When no gas line is connected, the vent and purge ports of a vacuum pump have to be closed against 1 bar, and opened again with a common screwdriver. Each port starts at a flat seat 13 mm across, which is the datum. In it is an O-ring recess 10 mm across and 1.15 mm deep, for a 6 mm ring of 1.5 mm cord, then a 6.6 mm clearance hole to 2.5 mm, then an M6 thread to 11 mm. With two ports on every pump, 2,000 plugs are used a year.

Air pressure on the 10 mm recess pushes with only 0.1 × 78.5 = 8 N, so sealing and handling set the shape, not strength. Stainless 303 turns cleanly and doesn't rust in the thread; the slot is milled afterwards.

The head is 12 mm across. It covers the O-ring's recess with 1 mm to spare all round and still sits inside the 13 mm seat. Tightened metal to metal, it squeezes the ring from 1.5 to 1.15 mm, or 23%, whoever turns the screwdriver.

The M6 shank is 9 mm long, so 6.5 mm of it lies in the thread and its end stays clear of the bottom. The thread stops 1.5 mm under the head, within the port's clearance hole. A slot 1.6 mm wide and deep crosses the 3.5 mm head, and 0.8 mm chamfers ease both ends.

The model, in build123d:

```python
"""Port plug."""

from build123d import *

LEAD_IN = 0.8
PLUG_R, PLUG_H, SLOT_W, SLOT_DEPTH = 6, 3.5, 1.6, 1.6
PLUG_L = 9
CUT = Mode.SUBTRACT


def revolved(*points, mode=Mode.ADD):
    with BuildSketch(Plane.XZ) as profile:
        Polygon(*points, align=None)
    revolve(profile.sketch, Axis.Z, mode=mode)


def ring(inner, outer, low, high, mode=Mode.ADD):
    revolved((inner, low), (outer, low), (outer, high), (inner, high), mode=mode)


def circles(body, *places):
    """The round edges at these (radius, height)."""
    return [e for e in body.edges().filter_by(GeomType.CIRCLE)
            if any(abs(e.radius - r) + (e.arc_center - (0, 0, z)).length < 1e-4 for r, z in places)]


with BuildPart() as body:
    ring(0, PLUG_R, 0, PLUG_H)
    ring(0, 3, -PLUG_L, 0)
    chamfer(circles(body, (PLUG_R, PLUG_H), (3, -PLUG_L)), LEAD_IN)
    with Locations((0, 0, PLUG_H)):
        Box(SLOT_W, 2 * PLUG_R, 2 * SLOT_DEPTH, mode=CUT)

result = body.part
```
